Each of the ten feet of a robot floor track needs a piece that lies on the concrete and holds the foot down. Take the axis of the foot's M20 levelling bolt, which presses on this piece, as datum. Two M16 studs stand 44 mm either side of it along the track and carry the foot's bracket. The bracket reaches 44 mm outward and 85 mm each way along the track; its underside is 35 mm above the floor, 4 mm up or down, with a 14.8 mm nut on each stud below it. Two M20 chemical anchors, in 22 mm holes, are drilled on site with the track in place. One foot may carry 12 kN downward. At 300 tracks a year that makes 3,000.

With the bracket at its lowest, 31 mm up, the nut leaves 16.2 mm, so the plate is 16 mm thick. That gives the M16 studs a thread as deep as their diameter, tapped straight into the S235.

The anchors must be drilled past the fitted bracket. Their holes sit 83 mm outward and 113 mm either way along the track, 39 mm beyond the bracket's outer edge, so a drill comes straight down past it. The holes are 26 mm wide: a 22 mm masonry drill measures up to about 22.5 mm across its carbide tip, 0.5 mm too much for the usual 22 mm clearance hole of an M20. That also passes the 24 mm drill that many M20 anchors ask for, and leaves 13 mm of steel to the outer edge; the anchor's mortar fills the gap round the rod.

The outline is 170 x 280 mm with 12 mm corners and leaves 26 mm from the anchor holes' centres to the outer edge. Less its corners and holes, it spreads 12 kN over 46,000 mm², a mean of 0.26 MPa on the concrete.

Laser cutting gives outline and anchor holes in one step. Tapping, tumbling and black paint follow.

The model, in CadQuery:

```python
"""Anchor plate."""

import cadquery as cq


def row(count, pitch, middle=0):
    return [middle + (k - (count - 1) / 2) * pitch for k in range(count)]


ANCHOR_W, ANCHOR_L, ANCHOR_T, ANCHOR_R, ANCHOR_OUT = 170, 280, 16, 12, 109
ANCHOR_HOLES = [(83, y) for y in row(2, 226)]  # for M20 chemical anchors, set on site
ANCHOR_HOLE_D = 26  # the masonry drill, 22 or 24, goes through the plate
HOLD_HOLES = [(0, y) for y in row(2, 88)]

plate = (
    cq.Workplane("XY")
    .center(ANCHOR_OUT - ANCHOR_W / 2, 0)
    .rect(ANCHOR_W, ANCHOR_L)
    .extrude(ANCHOR_T)
    .edges("|Z")
    .fillet(ANCHOR_R)
)
plate = (
    plate.cut(cq.Workplane("XY").pushPoints(ANCHOR_HOLES).circle(ANCHOR_HOLE_D / 2).extrude(ANCHOR_T))
    .cut(cq.Workplane("XY").pushPoints(HOLD_HOLES).circle(16 / 2).extrude(ANCHOR_T))
)

result = plate
```
